In a robot's shoulder this sleeve enters through a 120 mm bore in a fork's cheek, ties a reducer's gear ring to the fork and carries the bearing on which the arm swings. Counted inward from the cheek's outer face, the cheek is 11 mm thick, with twelve M5 threads on a 130 mm circle from 0° and a 5 mm dowel at 15° standing 6 mm out; a 120 mm shaft seal lies at 13 to 19; the bearing's inner ring, 110 mm bore, at 24 to 32, with a tapped clamp ring behind it, 114.5 outside, 86 inside, six M3 on 102 mm from 0°; the gear ring, 110 × 14, has its inner face at 19 and twelve M5 on 100 mm from 15°, a cover shares its bore, and an 81.3 mm cup reaches inward. Peak torque is 245 N m, coolant splashes the joint, and we build 3,000 a year.

Gear ring and bearing must share one axis, so both seats are turned on one piece of 7075-T6. The gear ring sits in a 110 mm bore and the bearing on a 109.99 mm journal. In the cheek the sleeve is 119.9 mm, with play, and the dowel sets its angle. Sealant under the flange and thread locker on its screws stop the coolant that creeps through this play and along the threads.

The same 119.9 mm surface runs in the seal, so the sleeve is hard anodised. A coat 0.04 mm thick grows outward by half and would make the journal 110.03 mm and the dowel's hole 4.96 mm, so the journal, the gear ring's bore, the dowel's hole and the threads are masked. At the gear ring the wall is 5 mm.

A 115 mm shoulder stops the bearing's inner ring. The journal ends 0.1 mm short of the ring's far side, so the clamp ring bears on the bearing and not on the sleeve. Its M3 heads are sunk beneath the gear ring. The 86 mm bore clears the cup.

The flange is 140 × 6 mm. At peak each of its screws carries 245 / 0.065 / 12 = 314 N sideways, and each gear screw 408 N, which friction holds. Two tapped holes in the flange push the sleeve out again.

The part in FreeCAD (millimetres):

```python
"""J2 (shoulder) reducer sleeve. Heights count outward from the arm's middle; the cheek's outer face lies at z = 66."""

import math
import FreeCAD as App
import Part
from FreeCAD import Vector


def bolt_circle(z, d, count, start=0):
    angles = [math.radians(start + k * 360 / count) for k in range(count)]
    return [Vector(d / 2 * math.cos(a), d / 2 * math.sin(a), z) for a in angles]


LEAD_IN = 0.5
SLIDE = 0.01
CLAMP_GAP = 0.1  # a crossed roller's seats are so much shorter than its rings, so that the clamps bear on the rings
MILLED_PLAY = 0.1  # a pilot in a bore that is too wide for the boring head

# reducer
gear_d, gear_pcd = 110, 100
spline_z = 47

# sleeve: diameters and heights
flange, flange_pcd = (140, 6), 130
seat, pilot = 66, 120
rollers, rollers_z = (110, 126, 8), 34
cavity = 86
top = seat + flange[1]


def steps(start, *rows, inside=False, edge=LEAD_IN):
    """One side of a turned profile as (radius, z), from rows of (diameter, z where it ends); every corner that stands out has its lead-in."""
    way, points, z = -1 if inside else 1, [], start
    for k, (d, end) in enumerate(rows):
        before, after = (min(edge, way * (d - rows[i][0]) / 4) if 0 <= i < len(rows) else edge for i in (k - 1, k + 1))
        points += [(d / 2 - way * before, z), (d / 2, z + before)] if before > 0 else [(d / 2, z)]
        points += [(d / 2, end - after), (d / 2 - way * after, end)] if after > 0 else [(d / 2, end)]
        z = end
    return points


def profile(outside, inside):
    """The half section of a turned piece."""
    points = [Vector(r, 0, z) for r, z in [*outside, *reversed(inside)]]
    return Part.Face(Part.makePolygon(points + points[:1]))


def drill(body, places, d, depth):
    return body.cut([Part.makeCylinder(d / 2, depth, at - Vector(0, 0, depth)) for at in places])


start, shoulder = rollers_z + CLAMP_GAP, rollers_z + rollers[2]
outside = steps(start, (rollers[0] - SLIDE, shoulder), (rollers[0] + 5, shoulder + 2), (pilot - MILLED_PLAY, seat), (flange[0], top))
inside = steps(start, (cavity, spline_z), (gear_d, top), inside=True)
sleeve = profile(outside, inside).revolve(Vector(0, 0, 0), Vector(0, 0, 1), 360)

# flange: M5 clearance holes, two M5 jacking threads and the dowel's hole
sleeve = drill(sleeve, bolt_circle(top, flange_pcd, 12), 5.5, flange[1])
sleeve = drill(sleeve, bolt_circle(top, flange_pcd, 2, 105), 5, flange[1])
sleeve = drill(sleeve, bolt_circle(top, flange_pcd, 1, 15), 5, flange[1])

# M5 threads for the spline's screws, over their core holes
spline_screws = bolt_circle(spline_z, gear_pcd, 12, 15)
sleeve = drill(sleeve, spline_screws, 4.2, 9.9)
sleeve = drill(sleeve, spline_screws, 5, 8.3)

# counterbored M3 holes for the inner clamp's screws
grip = 9
sleeve = drill(sleeve, bolt_circle(rollers_z + grip, gear_pcd + 2, 6), 3.4, grip)
sleeve = drill(sleeve, bolt_circle(rollers_z + grip + 30, gear_pcd + 2, 6), 6, 30)

result = sleeve
Part.show(result)
```
